Please design the link between knee and ankle of the robot's four passive legs. It bends from straight to 28° inward and must stop at both ends.

From the knee axis, with the leg above:
- The leg ends in a fork with a 2.6 mm gap, 6.6 mm wide overall and rounded to 3 mm radius about the knee. The gap is free to 7.5 mm above the axis. Two 2 mm pins cross it, at the knee and 4.6 mm above, both fixed in the leg.
- The ankle is 20 mm below. Its 2 mm pin, 6 mm long, is square to the knee pins and fixed in your part. The foot's lug is 2.4 mm thick, with 3 mm radius and a running bore.
- At 34° tilt either way, 4.8 mm wide horns on the foot must meet a flat 3 mm from the ankle axis, 2.5 to 6.5 mm above it.

Allow 9 N along the shin and 5 N at the ankle, parallel to the knee pins. It works in silty sea water; make 20 a year.

The leg's second pin can do the stopping, so the knee needs no extra piece. A 14 mm disc, 2.2 mm thick, enters the fork with 0.2 mm a side. It has a 2.3 mm running bore and a curved slot on a 4.6 mm radius. The slot's ends meet the second pin when the shin is straight and at 28°.

Below the disc, the shin is a 6 × 6 mm bar. It starts 3.6 mm from the knee axis, 0.6 mm clear of the leg's rounded end. The disc's narrow neck there is the weak place: 5 × 16.4 / (12 × 2.2² / 6) = 8.5 MPa, which printed resin carries.

The ankle end is a fork with a 2.9 mm gap and 2.2 mm holes, in which the pin is glued. The long edges are rounded by only 0.6 mm, which leaves flats 4.8 mm wide for the foot's horns.

It prints with the knee's holes upright, so that they come out round.

The part in build123d (millimetres):

```python
"""Shin."""

import math
from build123d import *

PIN_D, PIN_SEAT, PIN_RUN = 2, 2.2, 2.3  # glued, and running
LEG_T = 6
KNEE_BEND, KNEE_D, KNEE_T, KNEE_STOP_R = 28, 14, 2.2, 4.6
SHIN_L = 20
SHIN_W = 6
LUG_T = 2.4
X = Vector(1, 0, 0)
Z = Vector(0, 0, 1)
BASE = (Align.CENTER, Align.CENTER, Align.MIN)


def block(x, y, z, mode=Mode.ADD):
    """A block between two values each of x, y and z."""
    with Locations((min(x), min(y), min(z))):
        Box(abs(x[1] - x[0]), abs(y[1] - y[0]), abs(z[1] - z[0]), align=Align.MIN, mode=mode)


def boss(starts, way, d, length, mode=Mode.ADD):
    """A cylinder from each start along way."""
    with Locations(*[Plane(Vector(start), z_dir=way) for start in starts]):
        Cylinder(d / 2, length, align=BASE, mode=mode)


def holes(starts, way, d, depth):
    boss(starts, way, d, depth, Mode.SUBTRACT)


half, play = SHIN_W / 2, math.degrees((PIN_RUN - PIN_D) / 2 / KNEE_STOP_R)
with BuildPart() as shin:
    with BuildSketch():
        with Locations((0, -SHIN_L)):
            Circle(half)
            Rectangle(SHIN_W, SHIN_L - LEG_T / 2 - 0.6, align=(Align.CENTER, Align.MIN))
    extrude(amount=half, both=True)
    fillet([edge for edge in shin.edges() if abs(edge.center().Z) > half - 0.1 and edge.center().Y < -LEG_T], 0.6)
    boss([(-KNEE_T / 2, 0, 0)], X, KNEE_D, KNEE_T)
    holes([(-half, 0, 0)], X, PIN_RUN, SHIN_W)
    with BuildSketch(Plane.YZ):  # the leg's second pin runs in this slot
        SlotArc(Edge.make_circle(KNEE_STOP_R, start_angle=play - KNEE_BEND, end_angle=-play), PIN_RUN)
    extrude(amount=KNEE_T, both=True, mode=Mode.SUBTRACT)
    block((-half, half), (-SHIN_L + half + 0.8, -SHIN_L - half), (-LUG_T / 2 - 0.25, LUG_T / 2 + 0.25), Mode.SUBTRACT)
    holes([(0, -SHIN_L, -half)], Z, PIN_SEAT, SHIN_W)

result = shin.part
```
